- Datum: the front face of a bearing housing is 0, plus outward along a horizontal ball screw.
- The part closes the housing, clamps the bearings' outer rings, holds a seal and stops the screw's nut.
- Housing: 62 mm bore; M8 threads 15 mm deep at 45° on a 106 mm circle.
- Outer ring: its face lies at −3.98, 48 to 62 mm across. It must be nipped by 0.02 mm.
- Shaft: 40 mm, ground for the seal from −3 to +9.5. Seal: 40 × 52 × 7.
- Nut: its end face must stop at +18. That face is steel outside 55 mm diameter. Its flange reaches 101 mm across the corners, at 45°. Four 13 mm bolt heads on an 83 mm circle stand 1.5 mm proud.
- Load: 11.3 kN outward from the bearing, or inward from the nut.
- Room: 140 mm wide, 105 high. Damp, some metal dust.
- 400 a year.

Everything here is concentric, so the cover is turned from C45; flats and screw holes are milled, and the pilot is ground to suit.

The pilot is 61.94 mm across and 4 mm long. The ring lies 3.98 mm down, so the pilot touches first and the screws close the last 0.02 mm. The seal goes in from that side, into a 52 mm pocket 10 mm deep, and a 45 mm bore clears the shaft.

The plate is 15 mm thick. Its screw heads must be sunk, because the nut's flange corners pass over them: 8 mm counterbores leave 7 mm under each head. At 11.3 kN each M8 carries 2.8 kN.

A boss 60 mm across and 3 mm high stops the nut. It reaches the steel rim with about 32 MPa at stall, passes inside the nut's bolt heads and leaves them 1.5 mm. The outline is 126 mm round with flats 92 mm apart, for the height.

CAD program (FreeCAD, mm):

```python
"""Cover. z runs outward along the screw from the plate's outer face, which lies at +15 from the housing's front face; y points up."""

import math

import FreeCAD as App
import Part
from FreeCAD import Vector

CHAMFER, EDGE = 1, 0.5
SHOULDER = -19
BOLT_HOLE = 9
HOUSING_D = 126
HOUSING_FLATS = 92
COVER_T, BOSS_D, BOSS_H, COVER_BORE = 15, 60, 3, 45
PILOT_D = 61.94
SCREW_CIRCLE = 106
SINK_D = 14
SINK_DEPTH = 8
SEAL_D = 52
SEAL_DEPTH = 10
SCREW_PLACES = [
    Vector(SCREW_CIRCLE / 2 * math.cos(math.radians(a)), SCREW_CIRCLE / 2 * math.sin(math.radians(a)), 0)
    for a in (45, 135, 225, 315)
]


def rims(part, *places):
    """The circular edges at each (diameter, z)."""
    circles = [e for e in part.Edges if isinstance(e.Curve, Part.Circle)]
    return [e for e in circles for d, z in places if abs(2 * e.Curve.Radius - d) + abs(e.Curve.Center.z - z) < 1e-4]


def steps(*corners):
    """Half section of a turned body, from its corners as (diameter, z)."""
    points = [Vector(0, d / 2, z) for d, z in corners]
    return Part.Face(Part.makePolygon(points + points[:1]))


section = steps(
    (SEAL_D, SHOULDER),
    (PILOT_D, SHOULDER),
    (PILOT_D, -COVER_T),
    (HOUSING_D, -COVER_T),
    (HOUSING_D, 0),
    (BOSS_D, 0),
    (BOSS_D, BOSS_H),
    (COVER_BORE, BOSS_H),
    (COVER_BORE, SHOULDER + SEAL_DEPTH),
    (SEAL_D, SHOULDER + SEAL_DEPTH),
)
cover = section.revolve(Vector(0, 0, 0), Vector(0, 0, 1), 360)
cover = cover.makeChamfer(CHAMFER, rims(cover, (HOUSING_D, 0), (SEAL_D, SHOULDER)))
cover = cover.makeChamfer(EDGE, rims(cover, (PILOT_D, SHOULDER), (BOSS_D, BOSS_H), (COVER_BORE, BOSS_H)))

flats = Part.makeBox(
    2 * HOUSING_D, HOUSING_FLATS, 2 * HOUSING_D, Vector(-HOUSING_D, -HOUSING_FLATS / 2, -HOUSING_D)
)
cover = cover.common(flats)

for place in SCREW_PLACES:
    hole = Part.makeCylinder(BOLT_HOLE / 2, -SHOULDER, place + Vector(0, 0, SHOULDER))
    sink = Part.makeCylinder(SINK_D / 2, SINK_DEPTH, place - Vector(0, 0, SINK_DEPTH))
    cover = cover.cut(hole.fuse(sink))

result = cover.removeSplitter()
Part.show(result)
```
